Users level a balance by a small round spirit level in its sloped control panel. The level itself must lie horizontal, so it needs a holder. Origin: on the holder's upright axis, at the lower face of its socket; mm.

- Socket: round, upright, open at both ends, 13.8 across at the lower face and 0.2 narrower at the panel. The lower face is flat and 17 across.
- The panel's surface crosses the axis at z 11.1 and slopes at 14°. The holder should end flush with it.
- Spirit level: 10 across, 6 high, seen from above. It is cemented in last, from above, while the balance stands level, so it needs room for a bed of cement.
- The holder is fitted from below and must not push out through the panel.
- Wiped with 70% ethanol. Yearly number: 2,000.

The holder turns a sloped opening into a level seat. It is an upright cup with its top cut at 14°, so the rim is flush with the panel while the floor stays horizontal.

A flange 17 mm across and 1.5 mm thick bears on the socket's lower face. It sets the height, keeps the cup from pushing through, and also forms the floor. Above it the cup is 13.7 mm across, tapering to 13.5 mm at the panel, so it slides in with about 0.05 mm a side and is glued.

The bore is 10.1 mm at the floor and widens upward. This leaves the level a little freedom to be set true in its cement. Its top lies about 5 mm below the panel, out of the way of wiping.

ABS moulds this easily, parted at the flange, and the wall is about 1.7 mm. I make it black so that the bubble stands out.

CAD program (CadQuery, mm):

```python
"""Level cup. It holds the vial level and lies flush with the sloped panel.

Drawn in the balance's coordinates: the brief's origin lies at (8, -178, 53), with z upward.
"""

from math import cos, radians, sin, tan
import cadquery as cq

TERMINAL_X = -69
TERMINAL_FRONT = -256
TERMINAL_BACK = -137
PANEL_Z = 59.5
SLOPE = 14
LEVEL_X, LEVEL_Y, LEVEL_D = 8, -178, 13.4
LEVEL_Z = 53
VIAL_D = 10
RIGHT = (1, 0, 0)


def panel(drop):
    """The plane that lies so far under the terminal's sloped face."""
    return cq.Plane(
        origin=(TERMINAL_X, TERMINAL_Y, PANEL_Z - drop),
        xDir=RIGHT,
        normal=(0, -sin(radians(SLOPE)), cos(radians(SLOPE))),
    )


TERMINAL_Y = (TERMINAL_FRONT + TERMINAL_BACK) / 2
PANEL = panel(0)


def root_r(tip_d, height, draft):
    return tip_d / 2 + height * tan(radians(draft))


cup = (
    cq.Workplane("XZ", origin=(LEVEL_X, LEVEL_Y, LEVEL_Z))
    .polyline([
        (0, -1.5),
        ((LEVEL_D + 3.6) / 2, -1.5),
        (root_r(LEVEL_D + 3.6, 1.5, 1), 0),
        (root_r(LEVEL_D, 14, 0.6), 0),
        (LEVEL_D / 2, 14),
        (root_r(VIAL_D + 0.1, 14, 0.6), 14),
        ((VIAL_D + 0.1) / 2, 0),
        (0, 0),
    ])
    .close()
    .revolve(360, (0, 0, 0), (0, 1, 0))
    .cut(cq.Workplane(PANEL).rect(400, 400).extrude(50))
)

result = cup
```
